- Lets a swivel caster be bolted through a hollow beam.
- The beam is a 25 mm square steel tube with a 2 mm wall. Its corners are rounded by 3 mm, so the top and bottom flats are 19 mm wide.
- The caster has an M12 stem, 40 mm long, which comes up from below. Its shoulder, 24 mm in diameter, bears under the beam.
- The nut on top is 14.4 mm high and may pull with 15 kN.
- The caster carries up to 590 N, and its wheel runs 25 mm to one side of the stem.
- The beam is painted before the caster goes on.
- Needed: 20,000 a year, two for each cart.

Without a bush, the nut would pull the beam's 2 mm walls together and lose its grip. So a tube runs through the beam from face to face and takes the clamping force itself.

It is 25 mm long, flush with both faces, which leaves 15 mm of stem for the 14.4 mm nut. The 13 mm bore lets the M12 stem through with paint in the hole. The outside is 18 mm, which stays on the beam's 19 mm flats.

That ring has an area of π/4 × (18² - 13²) = 122 mm², so 15 kN presses it with 123 MPa. S355 takes that with a good margin, and it can be welded to the beam at both ends and dressed flush.

It is sawn from drawn tube; there is nothing else to machine.

CAD program (FreeCAD, mm):

```python
"""Stem bush. Welded through the beam and dressed flush, it takes the grip of the stem's nut."""

import FreeCAD as App
import Part
from FreeCAD import Vector

BUSH_D = 18
BUSH_BORE = 13

outside = BUSH_D
bore = BUSH_BORE
length = 25

result = Part.makeCylinder(outside / 2, length).cut(Part.makeCylinder(bore / 2, length))

Part.show(result)
```
